This piece ends a stack of pneumatic valve stations. Measure x from the tube face, z from the sole and y outward from the station face, in mm.
- Station openings (x; z): exhausts 20.6–32.4; 9.6–24.4 (29.4 from x 28.1) and 47.6–63.4; 11.6–24.4. Supply 35.6–71.4; 3.6–24.4, round the second exhaust. Wiring 74.6–106.4; 9.6–24.4.
- Join the exhausts; seal the flat station face at 1.0 MPa.
- The station's spigot, radius 3.6 about (x 21.5, y -2), z 27.8–34.5, stands 1.6 into this piece. Its socket, radius 3.75 about (x 58.5, y 2), from z 27.65 up, takes a like spigot from here. Above z 34.5 the valve bulges 0.65 past the station face, at x 18.4–24.6.
- Three 4.5 rods with M3 end screws, 750 N each, at (21.3, 4), (65, 31), (105, 4).
- Two cartridges for 10 tube, body 15, at z 12.3 (supply) and 31.3 (exhaust), locked by a 1.2 wire U-pin at x 11.
- A control unit lands at y 20, x 27–91.5, z 1 upward: M3 screws at x 31 and 87.5, z 5.5 and 39; 2.5 pegs at (60, 40), (31, 14); board passage 75–87.4; 12–20.5.
- M5 bolts at x 5 and 105, y 25.
- 20,000 a year.

The passages, seats and bosses point in several directions, and 20,000 a year pays for a mould with three slides. I use PBT with 30% glass. The galleries are cored up to 17.5 mm deep, which leaves a 2.5 mm outer wall.

The exhausts lie on both sides of a supply branch, so they meet above it, in a 42 × 11.4 mm chamber open at the top. A screwed cover closes it, and the opening lets a slide form it.

The station face has a groove 1.5 wide and 1.2 deep for a 1.5 mm gasket bead, squeezed 20% when the faces meet. The rod screws sit 5 mm below the outer face, on 4 mm of resin, so their heads clear the control unit. The foot is cut away from x 26.4 to 97.6, where that unit stands, and leaves two separate feet for the M5 bolts. Local bosses give the unit's four threaded inserts their depth.

The part in CadQuery (millimetres):

```python
"""Head block. The far end block, which carries the serial unit between its two feet.

y starts at the block's mid-plane. The block is built with its station face at y 10, so y here is 10 minus the brief's y;
the last line mirrors it, and the finished station face lies at y -10.
"""

import math

import cadquery as cq

LENGTH = 110
PITCH = 16
DRAFT, WALL, EDGE_R = 0.5, 2.5, 0.5
M3_CLEAR, HEAD_BORE = 3.4, 6.4
INSERT_D, INSERT_L, TIP_ROOM = 4, 5, 0.9  # knurled inserts, drawn plain
RODS = [(21.3, 4), (65, 31), (105, 4)]
ROD_HOLE = 4.8
ROD_SEAT = 5
ROD_FLOOR = 9
GROOVE_W = 1.5
GROOVE_H = 1.2
LAND = 1.6
EXHAUST_A = [(19, 8), (34, 8), (34, 31), (26.5, 31), (26.5, 26), (19, 26)]
SUPPLY = [(34, 2), (73, 2), (73, 26), (65, 26), (65, 10), (46, 10), (46, 26), (34, 26)]
EXHAUST_B = [(46, 10), (65, 10), (65, 26), (46, 26)]
WIREWAY = [(73, 8), (108, 8), (108, 26), (73, 26)]
GALLERIES = [EXHAUST_A, SUPPLY, EXHAUST_B, WIREWAY]
ROOF = EXHAUST_B[2][1] - LAND
DECK = 34.5
PORT_X = 40
PORT_PITCH = 6
EA_X, A_X = [PORT_X + k * PORT_PITCH for k in (-2, -1)]
MOUNT_Y = 6
MOUNTS = [(21.5, MOUNT_Y), (58.5, -MOUNT_Y)]
BOSS_R, BOSS_Z, BOSS_PLAY = 3.6, 27.8, 0.15  # the spigot on the station face, and the play of the socket for the station's own
MAIN = (10, 15, 15, 6.2, 21)
MAIN_Z = (12.3, 31.3)
SEAT_L = 17.5
SEAT_STEP, SEAT_CONE = 0.3, (12.3, 13.3)  # the ring passes mouth and U-pin slot freely, and is squeezed by a cone behind them
CLIP_X, CLIP_SLOT = 11, 1.4
CLIP_WIRE, CLIP_BITE, CLIP_MOUTH, CLIP_TAIL = 1.2, 1, 2.1, 5.5  # the legs end this far below the lower port's axis
END_W, END_H, END_R, PAD_Z = 20, 44, 0.8, 44.8
FOOT_W, FOOT_H, FOOT_HOLE, FOOT_INSET = 10, 12, 5.3, 5  # M5 bolts, 1.5 N m at most
ROD_POCKET = (100.8, 108.6, 0.85, 7.5)
CLIP_WINDOWS, MARK_DEPTH = [(16.4, 27.4), (35.2, 40)], 0.3
DIMPLE, DIMPLE_D, DIMPLE_EYE = (74.7, 30), 6.2, 2.8
PANEL = (60.4, 68.9, 16, 21.2)
MAIN_DUCT, FLOOR_RIB = (11, 8), (52, 54.5, 2, 10)  # the rib ties the supply gallery's floor
CROSSOVER, CROSSOVER_Z, WELLS = (26, 68, -5.7, 5.7), 36.5, [(26, 32.4), (47.6, 60)]
END_CORING = [(36, 44.5, 27.6, 34), (69.8, 76, 27.6, 36.5), (78, 92, 27.6, 41.5), (94, 107.5, 27.6, 41.5), (74.6, 89.5, 9.6, ROOF),
              (91.5, 106.4, 9.6, ROOF), (75, 82, 2.5, 6), (84, 91, 2.5, 6), (93, 99, 2.5, 6)]
PAD_CORING = [((x0, x1, y, y + 4), depth) for x0, x1, depth in ((13.8, 22.2, 4.5), (19, 22.2, 8.5), (71.8, 76.5, 6.5))
              for y in (-7.5, 3.5)]  # shallow over the cartridge's seat
SOLE_CORING = [((25.5, 33, -8.5, 6), 6.3), ((1.5, 16.8, -8, 8), 2.8), ((2, 8.5, -10.8, -7.4), 7)]
FRONT_CORING, FRONT_CORING_Y, FRONT_CORING_D = [(21.8, 17), (40.3, 8.5)], 6, 4  # height and depth
FOOT_CORING = [(10, 16)] + [(27 + 12 * k, 37 + 12 * k) for k in range(6)]
COVER_X = (9.5, 83.5)
COVER_SCREWS = (20.5, 73.5)
RELIEF_W = 6.8
RELIEF_H = 1
UNIT_X = (27, 91.5)
UNIT_SCREWS = [(x, z) for x in (31, 87.5) for z in (5.5, 39)]
UNIT_PEGS = [(60, 40), (31, 14)]
PEG_D = 2.5
UNIT_CORING = [(23.5, 27.5, 36, 42), (29.5, 34, 26, 35.5)]  # in the head block
UNIT_WINDOW = (75, 87.4, 12, 20.5)


def level(z):
    return cq.Workplane("XY", origin=(0, 0, z))


def side(y):
    """Sketches in (x, z); extrudes toward -y."""
    return cq.Workplane("XZ", origin=(0, y, 0))


def across(x):
    """Sketches in (y, z); extrudes toward +x."""
    return cq.Workplane("YZ", origin=(x, 0, 0))


def span(u0, u1, v0, v1, r=0):
    """A rectangle given by its edges."""
    shape = cq.Sketch().push([((u0 + u1) / 2, (v0 + v1) / 2)]).rect(u1 - u0, v1 - v0).reset()
    return shape.vertices().fillet(r).reset() if r else shape


def around(u0, u1, v0, v1):
    """The line of the bead that seals an opening."""
    return [(u0 - LAND, v0 - LAND), (u1 + LAND, v0 - LAND), (u1 + LAND, v1 + LAND), (u0 - LAND, v1 + LAND)]


def cell(points, grow, r=0):
    outline = cq.Wire.makePolygon([cq.Vector(u, v, 0) for u, v in points], close=True)
    shape = cq.Sketch().face(outline.offset2D(grow, "intersection")[0])
    return shape.vertices().fillet(r).reset() if r else shape


def beads(loops, width):
    net = cq.Sketch()
    for loop in loops:
        net = net.face(cell(loop, width / 2))
    net = net.clean().vertices().fillet(EDGE_R + width / 2).reset()
    for loop in loops:
        net = net.face(cell(loop, -width / 2, EDGE_R), mode="s")
    return net


def insert_holes(plane, points):
    return (
        plane.pushPoints(points).circle(INSERT_D / 2).extrude(-INSERT_L)
        .union(plane.pushPoints(points).circle(M3_CLEAR / 2).extrude(-INSERT_L - TIP_ROOM))
    )


def relief(x, y):
    """The hollow in a flank that clears the neighbour's screw."""
    foot = RELIEF_W / 2
    tip = foot - RELIEF_H / math.tan(math.radians(50))
    return [(x - foot, y), (x + foot, y), (x + tip, y - RELIEF_H), (x - tip, y - RELIEF_H)]


def clip_reach(cartridge):
    """From a cartridge's axis to the middle of a U-pin's leg."""
    return cartridge[1] / 2 - CLIP_BITE + CLIP_WIRE / 2


def cartridge_seat(cartridge, z):
    seal, guide = cartridge[1] / 2, cartridge[1] / 2 + SEAT_STEP
    return (
        level(z)
        .polyline([(0, 0), (0, guide + 0.11), (SEAT_CONE[0], guide), (SEAT_CONE[1], seal), (SEAT_L, seal), (SEAT_L, 0)])
        .close()
        .revolve(360, (0, 0, 0), (1, 0, 0))
    )


def clip_slot(cartridge, top, bottom):
    return (
        level(top)
        .center(CLIP_X, 0)
        .rect(CLIP_MOUTH, 2 * clip_reach(cartridge) + CLIP_MOUTH)
        .extrude(bottom - top, taper=DRAFT)
    )


def end_crossover():
    """All that opens into an end block's top: the chamber that ties the two exhausts, inserts and U-pin slot."""
    wells = [span(x0 + 0.3, x1 - 0.3, CROSSOVER[2] + 0.3, CROSSOVER[3] - 0.3, 1) for x0, x1 in WELLS]
    chamber = (
        level(PAD_Z).placeSketch(span(*CROSSOVER, 1)).extrude(CROSSOVER_Z - PAD_Z, taper=DRAFT)
        .union(level(CROSSOVER_Z).placeSketch(*wells).extrude(ROOF - 0.5 - CROSSOVER_Z, taper=DRAFT))
        .union(level(PAD_Z).placeSketch(beads([around(*CROSSOVER)], GROOVE_W)).extrude(-GROOVE_H))
    )
    for pocket, depth in PAD_CORING:
        chamber = chamber.union(level(PAD_Z).placeSketch(span(*pocket, 0.8)).extrude(-depth, taper=DRAFT))
    return (
        chamber
        .union(insert_holes(level(PAD_Z), [(x, 0) for x in COVER_SCREWS]))
        .union(clip_slot(MAIN, PAD_Z, MAIN_Z[0] - CLIP_TAIL))
    )


def end_ports():
    """Supply below, exhaust above."""
    ports = cq.Workplane("XY")
    for z, x in zip(MAIN_Z, (A_X + LAND + 1, EA_X)):
        ports = (
            ports
            .union(cartridge_seat(MAIN, z))
            .union(across(SEAT_L).center(0, z).slot2D(*MAIN_DUCT).extrude(x - SEAT_L, taper=DRAFT))
        )
    for z, depth in FRONT_CORING:
        for y in (-FRONT_CORING_Y, FRONT_CORING_Y):
            ports = ports.union(cq.Workplane(obj=cq.Solid.makeCone(
                FRONT_CORING_D / 2, FRONT_CORING_D / 2 - 0.2, depth, cq.Vector(0, y, z), cq.Vector(1, 0, 0))))
    return ports


def foot_hollows():
    middle = -(END_W + FOOT_W) / 2
    pockets = [span(x0, x1, middle - FOOT_W / 2 + WALL, -END_W / 2 - 0.5, 1) for x0, x1 in FOOT_CORING]
    hollows = level(0).placeSketch(*pockets).extrude(FOOT_H - WALL, taper=DRAFT)
    for pocket, depth in SOLE_CORING:
        hollows = hollows.union(level(0).placeSketch(span(*pocket, 1)).extrude(depth, taper=DRAFT))
    for x in (FOOT_INSET, LENGTH - FOOT_INSET):
        hollows = hollows.union(cq.Workplane(obj=cq.Solid.makeCone(
            FOOT_HOLE / 2 + 0.2, FOOT_HOLE / 2, FOOT_H, cq.Vector(x, middle, 0), cq.Vector(0, 0, 1))))
    return hollows


def screw_wells():
    face = -END_W / 2 - FOOT_W
    return (
        side(face).pushPoints(RODS[:2]).circle(HEAD_BORE / 2).extrude(-FOOT_W - ROD_SEAT, taper=DRAFT)
        .union(side(face).placeSketch(span(*ROD_POCKET, 1.2)).extrude(-FOOT_W - ROD_SEAT, taper=DRAFT))
    )


def supply_block(boss_x, socket_x):
    """What both end blocks share; the face toward the stations is +y here, until the last line mirrors the block."""
    half = END_W / 2
    toe = -half - FOOT_W
    lean = math.tan(math.radians(DRAFT))
    block = (
        across(0)
        .polyline([(half, 0), (half, END_H), (-half, END_H), (-half, FOOT_H), (toe, FOOT_H - FOOT_W * lean), (toe, 0)])
        .close()
        .extrude(LENGTH)
        .cut(
            level(0)
            .polyline([(LENGTH, half), (LENGTH - (half - toe) * lean, toe), (LENGTH + 1, toe), (LENGTH + 1, half)])
            .close()
            .extrude(END_H)
        )
        .edges(
            cq.selectors.BoxSelector((-1, toe - 1, 1), (LENGTH + 1, half - 1, END_H + 1))
            - cq.selectors.NearestToPointSelector((LENGTH / 2, -half, FOOT_H))
        )
        .fillet(END_R)
        .union(side(half).placeSketch(span(*COVER_X, END_H - 1, PAD_Z)).extrude(END_W))
    )
    # Blind ends of the galleries, and coring
    cores = [
        cell(SUPPLY, -LAND, 0.8).face(span(*FLOOR_RIB), mode="s"),
        cell(EXHAUST_B, -LAND, 0.8),
        span(EXHAUST_A[0][0] + LAND + 0.2, A_X - LAND - 0.2, MAIN_Z[0] + MAIN_DUCT[1] / 2 + 2, ROOF - 0.2, 0.8),
    ] + [span(*pocket, 0.8) for pocket in END_CORING]
    block = (
        block
        .cut(side(half).placeSketch(*cores).extrude(END_W - WALL, taper=DRAFT))
        .cut(side(half).placeSketch(cell(EXHAUST_A, -LAND, 0.8)).extrude(WALL))
        .union(
            level(BOSS_Z)
            .center(boss_x, half - PITCH / 2 + MOUNT_Y)
            .circle(BOSS_R)
            .extrude(DECK - BOSS_Z)
        )
        .cut(
            level(BOSS_Z - BOSS_PLAY)
            .center(socket_x, half + PITCH / 2 - MOUNT_Y)
            .circle(BOSS_R + BOSS_PLAY)
            .extrude(DECK - BOSS_Z + 2 * BOSS_PLAY)
        )
        .cut(level(DECK).polyline(relief(socket_x, half)).close().extrude(PAD_Z - DECK))
    )
    # Tie rods and their screws
    block = (
        block
        .cut(side(half).pushPoints(RODS).circle(ROD_HOLE / 2 + 0.05).extrude(END_W - ROD_FLOOR, taper=DRAFT))
        .cut(side(ROD_SEAT - half).pushPoints(RODS).circle(M3_CLEAR / 2).extrude(ROD_SEAT - ROD_FLOOR))
    )
    # Outer face: windows onto the U-pin, sunk panel and dimple
    slot = (CLIP_X - CLIP_SLOT / 2, CLIP_X + CLIP_SLOT / 2)
    windows = [span(*slot, z0, z1) for z0, z1 in CLIP_WINDOWS]
    marks = [span(*slot, CLIP_WINDOWS[0][1], CLIP_WINDOWS[1][0]), span(*PANEL)]
    block = (
        block
        .cut(side(-half).placeSketch(*windows).extrude(-WALL + 0.2))
        .cut(side(-half).placeSketch(*marks).extrude(-MARK_DEPTH))
        .cut(side(-half).pushPoints([DIMPLE]).circle(DIMPLE_D / 2).extrude(-MARK_DEPTH))
        .cut(side(-half).pushPoints([DIMPLE]).circle(DIMPLE_EYE / 2).extrude(-2 * MARK_DEPTH))
    )
    for hollow in (screw_wells(), end_ports(), end_crossover(), foot_hollows()):
        block = block.cut(hollow)
    return block


half = END_W / 2
block = supply_block(MOUNTS[1][0], MOUNTS[0][0]).cut(
    side(-half - FOOT_W)
    .placeSketch(span(UNIT_X[0] - 0.6, FOOT_CORING[-1][1] + 0.6, -1, FOOT_H + 1))
    .extrude(-FOOT_W, taper=DRAFT)
)
boss_l = INSERT_L + TIP_ROOM + 1.3  # four bosses for the serial unit's inserts
block = (
    block
    .union(
        level(ROOF - 0.7)
        .placeSketch(span(CROSSOVER[0] - 1, UNIT_SCREWS[1][0] + BOSS_R, WALL - half - 0.5, boss_l - half, 1))
        .extrude(UNIT_SCREWS[1][1] + BOSS_R - ROOF + 0.7, taper=DRAFT)
    )
    .union(
        level(SOLE_CORING[0][1] + 0.5)
        .placeSketch(span(SOLE_CORING[0][0][0] - 0.5, SOLE_CORING[0][0][1] + 0.5, 0.5 - half, boss_l - half))
        .extrude(-SOLE_CORING[0][1] - 0.5, taper=DRAFT)
    )
    .union(side(1 - half).pushPoints(UNIT_SCREWS[2:]).circle(BOSS_R + 0.3).extrude(1 - boss_l, taper=DRAFT))
    .cut(insert_holes(side(-half), UNIT_SCREWS))
    .cut(side(-half).placeSketch(*[span(*pocket, 0.8) for pocket in UNIT_CORING]).extrude(0.2 - WALL, taper=DRAFT))
    .cut(side(-half).pushPoints(UNIT_PEGS).circle(PEG_D / 2 + 0.1).extrude(0.2 - WALL, taper=DRAFT))
    .cut(side(half).placeSketch(span(*UNIT_WINDOW, 0.8)).extrude(END_W, taper=DRAFT))
    .cut(side(-half).placeSketch(beads([around(*UNIT_WINDOW)], GROOVE_W)).extrude(-GROOVE_H))
    .cut(side(half).placeSketch(beads(GALLERIES, GROOVE_W)).extrude(GROOVE_H))
)

result = block.mirror("XZ")
```
